The skirts, end panels and doors of a mobile robot are 1.5 mm steel sheet. Their free edges flutter and give under a hand. One common part, bonded on from inside, is to stiffen them all. Each robot takes ten, so 1,000 are needed a year.

What it has to do:

- Hold a 100 N push at its middle to less than 1 mm, without counting on the sheet.
- Fit the flat of the skirts and end panels, 560 mm long between rolled corners.
- Fit the doors, upright, between a sill and a rail 555 mm apart.
- Stay within 34 mm of the sheet's inner face, and cover no more than 30 mm of the sheet's width.
- Show nothing on the outside, and live with damp air and oil mist.

One length has to suit two places, 560 and 555 mm long. At 540 mm it leaves 10 mm at each end on the panels and 7.5 mm in the doors.

A stock angle of 25 × 25 × 3 mm gives a flat leg to glue and a standing leg for stiffness, and only needs sawing. Its second moment is about 8,200 mm⁴. In aluminium, 100 N at the middle of 540 mm bends it about 0.6 mm if it is kept from swaying sideways, and 0.9 mm if not. The standing leg reaches 25 mm inward, inside the 34 mm allowed.

The bonded leg has 25 × 540 mm of glue area and needs no hole, so nothing shows outside. 6063 is the usual alloy for such angles, and it stays unpainted in damp air.

The part in build123d (millimetres):

```python
"""Stiffener."""

from functools import cache
from build123d import *

STIFFENER_L = 540
ANGLE = 25
ANGLE_T = 3


def side(x, way=1):
    """An upright face at x; on it, points are (y, z) when it looks toward +x."""
    return Plane((x, 0, 0), (0, way, 0), (way, 0, 0))


def outline(*points):
    return Face(Wire.make_polygon(points))


def angle_section():
    """Stock angle, its corner at the origin."""
    return outline((0, 0), (ANGLE, 0), (ANGLE, ANGLE_T), (ANGLE_T, ANGLE_T), (ANGLE_T, ANGLE), (0, ANGLE))


@cache
def make_stiffener():
    """It is bonded along a free edge of the skirts, end panels and doors."""
    with BuildPart() as stiffener:
        extrude(side(0) * angle_section(), STIFFENER_L / 2, both=True)
    return stiffener.part


result = make_stiffener()
```
